- Covers the position lamp on the outer end of a drone's arm and lets its light out.
- Datum: centre of the arm's flat end face, a long hexagon about 77 mm tall and 35 mm wide.
- Fixing points in that face: M3 threads 28 mm above and below the centre, 6 mm deep.
- Lamp: a board 18 x 40 mm lies on the face, centred. With its LEDs it stands 3.1 mm high and gives off 2 W.
- It faces outward between two motors that stand out further, but branches can still strike it. Rain, sun, 0 to 40 °C.
- Four per craft, 80,000 a year.

Light must pass and knocks must not crack it, so the lens is polycarbonate, injection moulded and smoked. The grade must be UV-stabilised, because sun turns plain polycarbonate yellow and brittle.

It follows the end face as a hexagon about 73 x 32 mm, a little inside the face's edge. After a 1 mm upright rim its sides lean in by 17 degrees to a flat front 6 mm from the face, so a branch slides off instead of catching.

The hollow is 4 mm deep, which clears the LEDs by 0.9 mm and leaves a 2 mm front. Its sides lean by 15 degrees, so the walls stay near 2 mm and the lens leaves its mould easily.

At each M3 thread a 7 mm pillar runs from the front down to the face. The screw squeezes solid plastic there and does not bend the thin front. The pillars start 4.5 mm beyond the ends of the board.

Rain would seep in under a dry rim and down the screw holes, and could not drain from the hollow. So the lens is bedded in neutral-cure silicone, of a kind made for polycarbonate, because others can crack it. A 1.5 mm bead runs under the whole rim, which is 2.2 mm wide at its narrowest, and round the screw hole on the foot of each pillar. The screws are tightened while the bead is wet, so that rim and pillars still come down to the face. To change a lamp, the lens must be cut free and bedded anew.

The model, in OpenSCAD:

```openscad
// Lamp lens. It stands on the arm's end face, z = 0, bedded in silicone; z points outward and y up.

$fn = 96;
eps = 0.01;

CLEARANCE_M3 = 3.4;  // ISO 273 medium
LAMP_SCREW = 28;
LAMP_H = 6;
LAMP_RIM = 1;
LAMP_SHAPE = [[0, 37], [16, 27], [16, -27], [0, -37], [-16, -27], [-16, 27]];

function unit(v) = v / norm(v);

// The centre of a round of radius r in the corner p between its neighbours a and b.
function round_centre(a, p, b, r) =
    let (u = unit(a - p), v = unit(b - p))
    p + r * (u + v) / abs(cross(u, v));

// A convex outline with rounded corners drawn up, narrowing by its draft.
// It can run on below z = 0 at the same draft.
module drafted(points, r, height, draft = 0, below = 0) {
    n = len(points);
    hull()
        for (i = [0 : n - 1])
            translate(round_centre(points[(i + n - 1) % n], points[i], points[(i + 1) % n], r))
                translate([0, 0, -below])
                    cylinder(h = height + below,
                             r1 = r + below * tan(draft),
                             r2 = r - height * tan(draft));
}

// A round solid that stands on z = 0, d across at its root on top, and narrows downward by its draft.
module pin(d, length, draft = 0) {
    cylinder(h = length, r1 = d / 2 - length * tan(draft), r2 = d / 2);
}

module lens() {
    difference() {
        union() {
            difference() {
                hull() {
                    drafted(LAMP_SHAPE, 4, LAMP_RIM);
                    translate([0, 0, LAMP_RIM])
                        drafted(LAMP_SHAPE, 4, LAMP_H - LAMP_RIM, 17);
                }
                drafted([for (p = LAMP_SHAPE) [0.86 * p[0], 0.93 * p[1]]], 3, LAMP_H - 2, 15, eps);
            }
            for (s = [1, -1])
                translate([0, s * LAMP_SCREW, 0])
                    pin(7, LAMP_H - 1, 2);
        }
        for (s = [1, -1])
            translate([0, s * LAMP_SCREW, -eps])
                cylinder(h = LAMP_H + 2 * eps, d = CLEARANCE_M3);
    }
}

lens();
```
